Thirty grams of coffee beans are chopped in about 15 s by this piece, spinning at 24,000 rpm, counter-clockwise seen from above, in a steel bowl. Measured from the underside of its flat middle, the bowl's floor is 6.1 mm below and its mouth 7.9 mm above; the bowl's inside is about 30 mm in radius at the floor, with a corner of 4.5 mm radius, and 32.3 mm at the mouth, and at least 1 mm must stay clear everywhere. A plastic hub 18 mm across is moulded round the middle, takes a threaded insert 5 mm in diameter that is set hot afterwards, and has to pass a jam torque of 0.3 N·m; it is wiped clean, touches food, must run in balance, and 300,000 a year are needed.

It must hold an edge and not rust, so it is 420 stainless steel, 0.8 mm thick. It is blanked and bent in a progressive die, then hardened, ground and passivated.

A span of 53.4 mm gives 2,513 rad/s x 27 mm = 68 m/s at the tips. One tip is bent down 22 degrees to sweep the floor, and clears the bowl by about 2.2 mm. The other is bent up 35 degrees to strike the beans above, and stays below the bowl's mouth. Unequal bends would upset the balance, so the straight ends differ: 8.9 mm on the low tip, 8 mm on the high one.

The arms taper from 11 to 7 mm, and bends have a 4 mm inside radius, five thicknesses, which spares them from cracking. Only the leading edges are ground. An 8 mm centre hole leaves plastic round the insert, and two 2 mm holes inside the hub's circle key it against the jam torque.

CAD program (FreeCAD, mm):

```python
"""Blade. One tip up, one down, leading edges ground"""

import FreeCAD as App
import Part
from FreeCAD import Vector
from math import radians, tan

BLADE_T, BLADE_ROOT, BLADE_TIP, BLADE_WIDE_X = 0.8, 11, 7, 8
BLADE_BEND_X, BLADE_BEND_R, TIP_UP, TIP_DOWN = 17, 4, 35, -22
TIPS = [(1, TIP_UP, 8), (-1, TIP_DOWN, 8.9)]  # side, angle, and the straight lengths that balance the arms
BLADE_HOLES = [(0, 8), (-6.7, 2), (6.7, 2), (-13, 3), (13, 3)]  # place and diameter: for the insert, to key the hub, in the arms
BEVEL, EDGE_LAND = 25, 0.15


def lean(height, angle):
    return height * tan(radians(angle))


def polygon_face(points):
    return Part.Face(Part.makePolygon(points + points[:1]))


def blade_edge(start, stop):
    """What is ground off a leading edge: from, to (the metal lies to the left)."""
    up = Vector(0, 0, 1)
    out = (stop - start).cross(up)
    out.normalize()
    profile = [(-lean(1, BEVEL), 1), (BLADE_T, 1), (BLADE_T, -BLADE_T / lean(1, BEVEL))]
    return polygon_face([start + up * z + out * y for z, y in profile]).extrude(stop - start)


blade = polygon_face([
    Vector(-BLADE_BEND_X, -BLADE_TIP / 2, 0), Vector(-BLADE_WIDE_X, -BLADE_ROOT / 2, 0),
    Vector(BLADE_WIDE_X, -BLADE_ROOT / 2, 0), Vector(BLADE_BEND_X, -BLADE_TIP / 2, 0),
    Vector(BLADE_BEND_X, BLADE_TIP / 2, 0), Vector(BLADE_WIDE_X, BLADE_ROOT / 2, 0),
    Vector(-BLADE_WIDE_X, BLADE_ROOT / 2, 0), Vector(-BLADE_BEND_X, BLADE_TIP / 2, 0),
]).extrude(Vector(0, 0, BLADE_T))
for x, d in BLADE_HOLES:
    blade = blade.cut(Part.makeCylinder(d / 2, BLADE_T, Vector(x, 0, 0)))

for side, angle, length in TIPS:
    knee = Vector(side * BLADE_BEND_X, side * BLADE_TIP / 2, EDGE_LAND)
    root = Vector(side * BLADE_WIDE_X, side * BLADE_ROOT / 2, EDGE_LAND)
    pivot_x = side * BLADE_BEND_X
    pivot_z = BLADE_T + BLADE_BEND_R if angle > 0 else -BLADE_BEND_R
    pivot = Vector(pivot_x, 0, pivot_z)
    axis = Vector(0, -1, 0)

    bend = polygon_face([
        Vector(pivot_x, -BLADE_TIP / 2, 0), Vector(pivot_x, BLADE_TIP / 2, 0),
        Vector(pivot_x, BLADE_TIP / 2, BLADE_T), Vector(pivot_x, -BLADE_TIP / 2, BLADE_T),
    ]).revolve(pivot, axis, abs(angle))

    tip = Part.makeBox(length, BLADE_TIP, BLADE_T, Vector(min(pivot_x, pivot_x + side * length), -BLADE_TIP / 2, 0))
    tip = tip.cut(blade_edge(knee + Vector(side * (length + 1), 0, 0), knee))
    tip = tip.rotated(pivot, axis, abs(angle))

    blade = blade.cut(blade_edge(knee + (root - knee) * 0.1, knee + (root - knee) * 0.8))
    blade = blade.fuse(bend).fuse(tip)

result = blade.removeSplitter()
Part.show(result)
```
